Each arm of a drone is a round tube that enters the body through a threaded bush. Water and dust must stay out of that gap (IP64). Design the piece that closes it.

- Datum: the body's face, distances outward along the arm.
- The bush has an M46 × 1.5 outside thread and ends at 10 mm.
- The tube is 39.9 mm across and runs through.
- An O-ring, 39.5 × 2 mm, lies round the tube against the bush's end.
- When slack, the piece must let the tube slide through, since schools change arms.
- Tightened by a gloved hand.
- It carries no flight load; screws in the body hold the arm.
- Quantity: 9,000 a year.

The only force here is the squeeze on an O-ring, so a moulded nylon nut is enough; 30% glass keeps its thread stiff.

Inside, a 45° cone faces the ring. As the cap turns home, the cone pushes the ring both inward onto the tube and back onto the bush, so one ring closes both leak paths. Fully home it leaves 1.7 mm for the 2 mm cord, a squeeze of 15%. Beyond the cone a lip of 40.4 mm bore clears the tube by 0.25 mm all round, so the tube slides once the cap is slack.

The cap runs from 1 to 14.5 mm off the body's face and is about 52 mm across. Thirty-six small ribs give a wet glove its grip. The mould has a plain core and the thread is cut on a lathe, which avoids an unscrewing core.

The part in FreeCAD (millimetres):

```python
"""Root cap."""

import math
import FreeCAD as App
import Part
from FreeCAD import Vector

DRAFT = 1
FINE_DRAFT = 0.6  # default of lean() and peg(); the cap's outer wall and ribs take DRAFT
SOCKET_D = 40
TUBE_D = SOCKET_D - 0.1
BUSH_THREAD_D, BUSH_PITCH, BUSH_END = 46, 1.5, 10
CAP_D, CAP_START, CAP_END, CAP_RIBS = 52, 1, 14.5, 36
SEAL_SQUEEZED = 1.7


def lean(height, draft=FINE_DRAFT):
    """How far a drafted wall leans over its height."""
    return abs(height) * math.tan(math.radians(draft))


def drafted(length, width, z0, z1, draft=DRAFT):
    """A plan at height z0, carried to z1 with its walls leaning in."""
    inset = 2 * lean(z1 - z0, draft)
    return Part.makeLoft([pad(length, width, z0), pad(length - inset, width - inset, z1)], True, True)


def peg(diameter, z0, z1, draft=FINE_DRAFT):
    """A drafted round boss or core pin on the z axis, with that diameter at its tip, z1."""
    return Part.makeCone(diameter / 2 + lean(z1 - z0, draft), diameter / 2, z1 - z0, Vector(0, 0, z0))


def pad(length, width, z):
    """A rectangular plan about the z axis, at height z."""
    x, y = length / 2, width / 2
    return Part.makePolygon([Vector(-x, -y, z), Vector(x, -y, z), Vector(x, y, z), Vector(-x, y, z), Vector(-x, -y, z)])


machined = True

mouth, lip = BUSH_THREAD_D / 2 - BUSH_PITCH + 0.25, SOCKET_D / 2 + 0.2
cone = BUSH_END + TUBE_D / 2 + SEAL_SQUEEZED * (1 + math.sqrt(0.5))  # r + z on the 45 degree cone

cap = peg(CAP_D - 2, CAP_START, CAP_END, DRAFT)
rib = drafted(1.8, 2.2, CAP_START, CAP_END - 2).translated(Vector(CAP_D / 2 - 0.8, 0, 0))
ribs = [rib.rotated(Vector(0, 0, 0), Vector(0, 0, 1), i * 360 / CAP_RIBS) for i in range(CAP_RIBS)]
cap = cap.multiFuse(ribs).removeSplitter()

cap = cap.cut(Part.makeCone(mouth + 0.2, mouth, cone - mouth - CAP_START, Vector(0, 0, CAP_START)))
cap = cap.cut(Part.makeCone(mouth, lip, mouth - lip, Vector(0, 0, cone - mouth)))
cap = cap.cut(Part.makeCylinder(lip, CAP_END - (cone - lip), Vector(0, 0, cone - lip)))
if machined:
    cap = cap.cut(Part.makeCylinder(BUSH_THREAD_D / 2, BUSH_END - CAP_START, Vector(0, 0, CAP_START)))

result = cap.removeSplitter()
Part.show(result)
```
